A small drone lands in a plastic trough and slides down its slopes to the flat bottom. Design its rear foot, two to each aircraft.

1. The fuselage, of PA6-GF30, has a hollow spigot pointing down: 8.4 mm across at its root, with a 5.2 mm bore there, 18 mm long, with 1° of taper. A hole in its end takes an ST2.2 screw from below.
2. Datum is the seat round the spigot's root. Parked, the trough's bottom lies 32.9 mm below it on the spigot's axis, and leans 5.5° to it.
3. The slopes are 32°, steepening to 52° toward the bottom, of ASA.
4. A skewed landing can put the whole 20 N on one foot.
5. It wears, so it must be replaceable.
6. Outdoors, wet or dusty. 8,000 a year.

Sliding comes first. On a 32° slope the foot moves by itself if friction is below tan 32° = 0.62. Acetal on ASA is near 0.25 and wears slowly, so the whole foot is acetal, moulded in one piece.

It is a sleeve over the spigot, 12.4 mm across at the seat and 11 mm at the toe. The bore follows the spigot's taper with 0.05 mm of play all round, and so takes the side load. On the steepest slope that is at most 20 × tan 52° ≈ 25.6 N at 33 mm, or about 17 MPa in the spigot's root, against some 100 MPa that its nylon bears when damp.

The toe is a half ball of 5.5 mm radius. With the aircraft level, on a 32° slope a plain ball touches 2.9 mm from its axis, just outside the 2.7 mm radius of the screw's well. Once the aircraft leans 3° or more with the slope, the foot slides on the well's rim, which left sharp is an edge of about 60° and can score the ASA. So the rim is rounded by 0.3 mm. The rounding meets the ball 3.2 mm from the axis, where the ball is 35° steep: under a level aircraft the foot slides on the rounding where the slope is gentler than that, and on the ball where it is steeper. This costs 0.2 mm of height, and the leg is longer by as much. On the flat bottom it stands on the same rim. The screw goes up through its middle. The head lies deep in a well, against a 1.6 mm web, and never touches the trough. One screw changes a worn foot.

The part in build123d (millimetres):

```python
"""Rear leg."""

import math
from build123d import *

ADD = Mode.ADD
CUT = Mode.SUBTRACT


def tan(degrees):
    return math.tan(math.radians(degrees))


CLEAR = {1.6: 1.8, 2: 2.2, 2.2: 2.5, 2.9: 3.2, 3: 3.4, 4: 4.5, 4.2: 4.6, 5: 5.5, 6: 6.6}
WALL_TOP = 350
DECK_WALL = 3
GUTTER_Z = WALL_TOP + DECK_WALL
PAD_WALL = 3
PAD_FLOOR = GUTTER_Z + PAD_WALL
PITCH, AIRCRAFT_AT = 5.5, (-25, 0, 450.5)
SKIN = 1.6
KEEL_Z = -52
NOSE_Z = -21
LEGS = {"front": (67, 36, NOSE_Z - 5, 36), "rear": (-104, 34, KEEL_Z, 18)}  # x, y and z of the seat, length of the spigot
LEG_R, TOE_R, LEG_SPIGOT, LEG_WELL = 6.2, 5.5, 8.4, 2.7
RIM_R = 0.3  # rounds the well's rim, which slides and stands on the trough


def outline(points, on=Plane.XY, r=0):
    """A polygon. A point's third number, or else r, rounds that corner."""
    with BuildSketch(on) as sketch:
        Polygon(*[p[:2] for p in points], align=None)
        for p in points:
            if radius := p[2] if len(p) > 2 else r:
                fillet(sketch.vertices().sort_by_distance((p[0], p[1], 0))[0], radius)
    return sketch.sketch


def turned(profile, on=Plane.XY, mode=ADD):
    """Revolves (radius, height) points about the plane's normal."""
    revolve(outline(profile, Plane(on.origin, on.x_dir, -on.y_dir)), Axis(on.origin, on.z_dir), mode=mode)


def over_pad(x, high):
    """The aircraft's z, at this x, of a point that stands so high above the trough's floor."""
    pitch = math.radians(PITCH)
    return (PAD_FLOOR + high - AIRCRAFT_AT[2] - x * math.sin(pitch)) / math.cos(pitch)


def leg_long(end):
    """From its seat to the middle of its round end, which stands on the trough's floor."""
    x, _, seat, _ = LEGS[end]
    reach = TOE_R - RIM_R  # from the ball's middle to that of the rim's rounding
    return seat - over_pad(x, RIM_R + reach * math.cos(math.asin((LEG_WELL + RIM_R) / reach) - math.radians(PITCH)))


end = "rear"

long, deep, bore, hole = leg_long(end), LEGS[end][3], LEG_SPIGOT / 2 + 0.05, CLEAR[2.2] / 2
tip = -long - math.sqrt(TOE_R**2 - LEG_WELL**2)
with BuildPart() as piece:
    turned([(0, 0), (LEG_R, 0), (TOE_R, -long), (0, -long)])
    with Locations((0, 0, -long)):
        Sphere(TOE_R, arc_size2=0, align=None)
    room = [(bore + 0.4, 0), (bore, -0.4), (bore - deep * tan(1), -deep), (hole, -deep), (hole, -deep - SKIN), (2.25, -deep - SKIN), (LEG_WELL, tip), (LEG_WELL, tip - 1)]
    turned([(0, 0), *room, (0, tip - 1)], mode=CUT)
    fillet(piece.edges().sort_by(Axis.Z)[0], RIM_R)  # the well's rim, so that it doesn't score the trough

result = piece.part
```
